In each finger of a prosthetic hand, a turning M4 x 0.7 steel screw moves a nut 17 mm in 1 s, and the nut pulls the finger shut. Design the nut. It slides in a hard-anodised 7 mm bore round the screw, which a slot 5.5 mm wide opens at front and back. An eye 3 mm wide is pinned to it with a 2 mm pin, 4.4 mm in front of the screw's axis. Take that pin's height as datum: the eye's square foot, 4.2 mm deep from front to back, ends 2.3 mm below it and needs a floor to stand on. At the ends of travel there is a collar 15.2 mm below the pin and a stop 2.9 mm above it, behind the screw. The pull is 107 N in motion and 860 N when a load hangs on the finger. 2,000 a year, lightly greased.

The pull acts 4.4 mm off the screw, so 860 N tries to tip the nut with 3.8 N m. Length is the cure: I use 17.7 mm of the 18.1 available, four times the offset.

Brass runs well on both the steel thread and the anodised bore, and mills cleanly. The body is 6.92 across, 0.08 under the bore. A neck 5.4 wide passes the front slot, with round reliefs beside it to clear the slot's lips.

The neck is forked by a 3.1 slot for the eye. The slot's floor is 2.3 below the pin, so the eye's foot stands square and one pin holds it fast. Each fork cheek is 1.15 thick, and the pin presses on them with 860 / (2 x 2 x 1.15) = 187 MPa.

The fork would cut the thread into fragments, so above 5 mm below the pin the bore opens to 4.2. Below that remain 9.9 mm of whole thread, 14 turns.

The model, in build123d:

```python
"""Slider nut. Built about the screw's axis, with its pin at z = 0. The guide is four times as long as the pin stands off that axis."""

import math
from build123d import *

LINK_D = 2
TIGHT = 0.02
PIN_LEAD_IN = 0.2
SEAM = 0.1  # play of the neck in the front slot, and of the eye in the fork
FAR = 150
LINK_Y = -11.3
SCREW_Y = -6.9
RAIL_GAP = 5.5
GUIDE_D = 7
SLIDER_PLAY, SLIDER_FRONT, SLIDER_FLOOR, SLIDER_TOP = 0.08, -13.4, -2.3, 2.8  # play in the bore; front, as y from the same zero as SCREW_Y; floor and top, as heights from the pin
SLIDER_Z, SLIDER_TONGUE_Z, SLIDER_THREAD_Z, SLIDER_BORE = -14.9, -7, -5, 4.2
SLIDER_RELIEF = (3.8, -2.5, 1.25)  # x, y, radius: clears the rails' lips
EYE_W = 3
LEAD_D = 4
X = Vector(1, 0, 0)
Z = Vector(0, 0, 1)
CUT = Mode.SUBTRACT


def side(x=0):
    """Sketch plane for (y, z); it extrudes toward +x."""
    return Plane.YZ.offset(x)


def level(z=0):
    return Plane.XY.offset(z)


def sheet(edges):
    face = Face(Wire(edges))
    return face if face.normal_at().Z > 0 else -face


def belt(discs):
    """The face inside a belt that runs anticlockwise round discs; a negative radius presses in from outside."""
    runs = []
    for (ax, ay, ar), (bx, by, br) in zip(discs, discs[1:] + discs[:1]):
        heading = math.atan2(by - ay, bx - ax) + math.asin((ar - br) / math.hypot(bx - ax, by - ay))
        out = Vector(math.sin(heading), -math.cos(heading))
        runs.append((Vector(ax, ay) + out * ar, Vector(bx, by) + out * br))
    edges = []
    for (a, b), (c, _) in zip(runs, runs[1:] + runs[:1]):
        edges.append(Edge.make_line(a, b))
        if (c - b).length > 1e-6:
            edges.append(Edge.make_tangent_arc(b, b - a, c))
    return sheet(edges)


def profile(corners):
    """A polygon, rounded at the corners that give a radius."""
    discs = []
    for k, corner in enumerate(corners):
        at = Vector(*corner[:2])
        a, b = ((Vector(*corners[i % len(corners)][:2]) - at).normalized() for i in (k - 1, k + 1))
        r = corner[2] if len(corner) > 2 else 0
        centre = at + (a + b).normalized() * (r / math.sin(math.acos(a.dot(b)) / 2)) if r else at
        discs.append((centre.X, centre.Y, math.copysign(r, b.cross(a).Z)))
    return belt(discs)


def panel(a0, a1, b0, b1, r=0):
    return profile([(a0, b0, r), (a1, b0, r), (a1, b1, r), (a0, b1, r)])


def disc(a, b, r):
    return sheet([Edge.make_circle(r, Plane((a, b, 0)))])


def drill(at, along, d, depth, mouth=0, blind=False):
    """A hole from a face, countersunk to the mouth's diameter; a blind one ends in the drill's point."""
    rim = [(mouth / 2, 0), (d / 2, (mouth - d) / 2)] if mouth else [(d / 2, 0)]
    section = Plane.XZ * profile([(0, 0), *rim, (d / 2, depth), (0, depth + 0.3 * d * blind)])
    add(Plane(at, z_dir=along) * Solid.revolve(section, 360, Axis.Z), mode=CUT)


def pin_seat(at, along, d, depth):
    """A tight hole with a lead-in, for a dowel."""
    drill(at, along, d - TIGHT, depth, d + 2 * PIN_LEAD_IN)


half, reach, (x, y, relief) = (RAIL_GAP - SEAM) / 2, SLIDER_FRONT - SCREW_Y, SLIDER_RELIEF
with BuildPart() as nut:
    extrude(level(SLIDER_Z) * disc(0, 0, (GUIDE_D - SLIDER_PLAY) / 2), SLIDER_TOP - SLIDER_Z)
    extrude(level(SLIDER_TONGUE_Z) * panel(-half, half, reach, 0), SLIDER_TOP - SLIDER_TONGUE_Z)
    with BuildSketch(level(SLIDER_TONGUE_Z)):
        with Locations((x, y), (-x, y)):
            Circle(relief)
    extrude(amount=FAR, mode=CUT)
    extrude(side() * panel(reach, 0, SLIDER_FLOOR, FAR), (EYE_W + SEAM) / 2, both=True, mode=CUT)
    Hole(LEAD_D / 2)
    drill((0, 0, SLIDER_TOP), -Z, SLIDER_BORE, SLIDER_TOP - SLIDER_THREAD_Z, blind=True)
    pin_seat((half, LINK_Y - SCREW_Y, 0), -X, LINK_D, 2 * half)

result = nut.part
```
